Fifteen rollers carry pallets of up to 1,000 kg out of a palletizing cell, and this part holds their driven ends. It takes half the load, about 5 kN over 1,200 mm.

Heights count from the floor, lengths from the middle of the deck. The rollers are 60 across, at a pitch of 125 with their axes at 470; each axle ends in a flat collar with an M8 thread. An upright plate supports the part from the inside, with M8 threads at x = ±540 and ±820, 358 high. A thin cover over the chain lies on top at 515 and is screwed down with M6 at x = ±310 and ±810, 30 outside the plane of the collars. Sheet guards stand across both ends at ±928. The cover also hangs down on the inside, and pallets may brush along it there. Volume: 80 a year.

It has to join a row of axles to four screws and give the cover a ledge. A channel does both: 4 mm S235, laser-cut, bent and powder coated, 190 high with 50 mm flanges pointing away from the rollers. It is 1,850 long, which leaves 3 mm to the guard at each end.

Between the inner screws the span is 1,080. The moment is 4.2 N/mm x 1,080² / 8 = 610 N m, and a section modulus of about 57,000 mm³ keeps the stress near 11 MPa. Strength is no issue; the flanges are there to keep a long thin sheet straight.

The web runs from 325 to 515. Its top stands 15 above the rollers, so the cover that it carries also forms a low wall against a pallet that drifts. The top flange carries the cover's four 6.6 mm holes. Rollers and upright use the same 9 mm hole, 19 in all, cut in one go with the outline.

The model, in OpenSCAD:

```openscad
// Deck drive side, laid flat on the face that the axles' collars bear on: x runs along the deck from its middle, y is height from the lower edge, 325 above the floor, and z points away from the rollers.

$fn = 96;
eps = 0.1;

M6_CLEARANCE = 6.6;
M8_CLEARANCE = 9;

DECK_LENGTH = 1850;
UPPER_LEVEL = 500;
DECK_DRIVE_Y = 605;
DECK_SIDE_Z = 325;
STAND_SCREWS = [-820, -540, 540, 820];
STAND_SCREW_Z = 358;
DECK_ROLLER_D = 60;
ROLLERS = [for (k = [-7:7]) 125 * k];
AXIS = UPPER_LEVEL - DECK_ROLLER_D / 2;
COVER_SCREWS = [-810, -310, 310, 810];
COVER_SCREW_Y = 635;

web = 190;
flange = 50;
thick = 4;
bend_radius = thick * 1.25;

// The channel's outline, moved in by inset and open upward to top.
module trough(inset, top) {
    r = bend_radius + thick;
    hull() {
        for (y = [r, web - r])
            translate([y, r]) circle(r - inset);
        translate([inset, top - 1]) square([web - 2 * inset, 1]);
    }
}

module profile() {
    difference() {
        trough(0, flange);
        trough(thick, flange + eps);
    }
}

module web_hole(x, y, d) {
    translate([x, y, -eps]) cylinder(d = d, h = thick + 2 * eps);
}

module flange_hole(x, z, d) {
    translate([x, web + eps, z])
        rotate([90, 0, 0]) cylinder(d = d, h = thick + 2 * eps);
}

module deck_drive_side() {
    difference() {
        rotate([90, 0, 90])
            linear_extrude(height = DECK_LENGTH, center = true) profile();
        for (x = ROLLERS)
            web_hole(x, AXIS - DECK_SIDE_Z, M8_CLEARANCE);
        for (x = STAND_SCREWS)
            web_hole(x, STAND_SCREW_Z - DECK_SIDE_Z, M8_CLEARANCE);
        for (x = COVER_SCREWS)
            flange_hole(x, COVER_SCREW_Y - DECK_DRIVE_Y, M6_CLEARANCE);
    }
}

deck_drive_side();
```
